Below its blades, a turbo pump's rotor has a smooth drum. Design the standing part round the drum that makes the gas it drags along move downward, against the pressure.

The part sits in the pump's aluminium base, in a bore of 96 mm, 40 deep. The bore ends on a ledge with an opening of 93, through which the gas leaves. Heights count from that ledge.

The drum is 7075 aluminium, 84 across, and reaches from -1 to 41. Seen from above it turns anticlockwise at 51,000 rpm, which is 224 m/s at its surface. Its bearings sit in soft rings, so it can shift sideways by up to 0.12. It must never touch.

The pump may reach 80 °C, and the part must stay tight in its bore without anything that traps gas. It works in vacuum. One per pump, 30 pumps a year.

Gas dragged round by the drum moves down if it runs in left-hand grooves. The sleeve has six, 3 deep and 5 wide along the axis, with a lead of 48. Their roots lie at 90.6 across, inside the ledge's opening of 93, so the gas leaves freely.

The bore is 84.6, a gap of 0.3 round the drum. At full speed the drum grows by about 2,810 x 224² / 72e9 x 42 = 0.08, it can shift by 0.12, and the shrink fit closes the bore by up to 0.05 a side, so about 0.05 remains. A wider gap would let more gas leak back over the ridges.

The outside is 96.09, to be shrunk into the bore of 96. Warming the base by 80 K opens it by 96 x 23e-6 x 80 = 0.18. Sleeve and base are both aluminium, so the grip stays when the pump is warm, and no screw holes trap gas.

It is turned from 6061-T6 tube, and the grooves are chased on the lathe. A mill then takes the thin ends off the ridges, 2 deep at both faces, since they would stand as knife edges beside the drum.

CAD program (CadQuery, mm):

```python
"""Drag sleeve. Six left-hand grooves lead the gas that the drum drags along down to its rim."""

import math
import cadquery as cq

DRUM_D = 84
DRAG_D, DRAG_GAP, DRAG_H, DRAG_STARTS, DRAG_LEAD, DRAG_GROOVE = 96, 0.3, 40, 6, 48, (5, 3)  # the base's bore, the gap round the drum, height, starts, lead, and a groove's width and depth
DRAG_BORE = DRUM_D + 2 * DRAG_GAP
BLUNT_D, BLUNT_DEEP, BLUNT_CIRCLES = 16, 2, (77, 85)  # a cutter takes the thin ends off the ridges; its centres lie on the first circle, and the second is not used here

RIDGE_END = 180 * DRAG_GROOVE[0] / DRAG_LEAD + 3  # degrees from a groove's middle


def polar(d, angle):
    return d / 2 * math.cos(math.radians(angle)), d / 2 * math.sin(math.radians(angle))


def drag_star(inside, outside, width, height, hand):
    """A core with helical ribs of this axial width; hand is 1 for a right-hand twist."""
    half = 180 * width / DRAG_LEAD
    pitch = 360 / DRAG_STARTS
    star = cq.Workplane("XY").moveTo(*polar(outside, -half))
    for k in range(DRAG_STARTS):
        middle = k * pitch
        star = (
            star.threePointArc(polar(outside, middle), polar(outside, middle + half))
            .lineTo(*polar(inside, middle + half))
            .threePointArc(polar(inside, middle + pitch / 2), polar(inside, middle + pitch - half))
        )
        if k < DRAG_STARTS - 1:
            star = star.lineTo(*polar(outside, middle + pitch - half))
    return star.close().twistExtrude(height, hand * 360 * height / DRAG_LEAD)


def blunts(z, start, depth):
    return (
        cq.Workplane("XY", origin=(0, 0, z))
        .polarArray(BLUNT_CIRCLES[0] / 2, start, 360, DRAG_STARTS)
        .circle(BLUNT_D / 2)
        .extrude(depth)
    )


width, depth = DRAG_GROOVE
result = (
    cq.Workplane("XY")
    .circle((DRAG_D + 0.09) / 2)  # shrunk into the base
    .extrude(DRAG_H)
    .cut(drag_star(DRAG_BORE, DRAG_BORE + 2 * depth, width, DRAG_H, -1))
    .cut(blunts(DRAG_H, RIDGE_END, -BLUNT_DEEP))
    .cut(blunts(0, -RIDGE_END, BLUNT_DEEP))
)
```
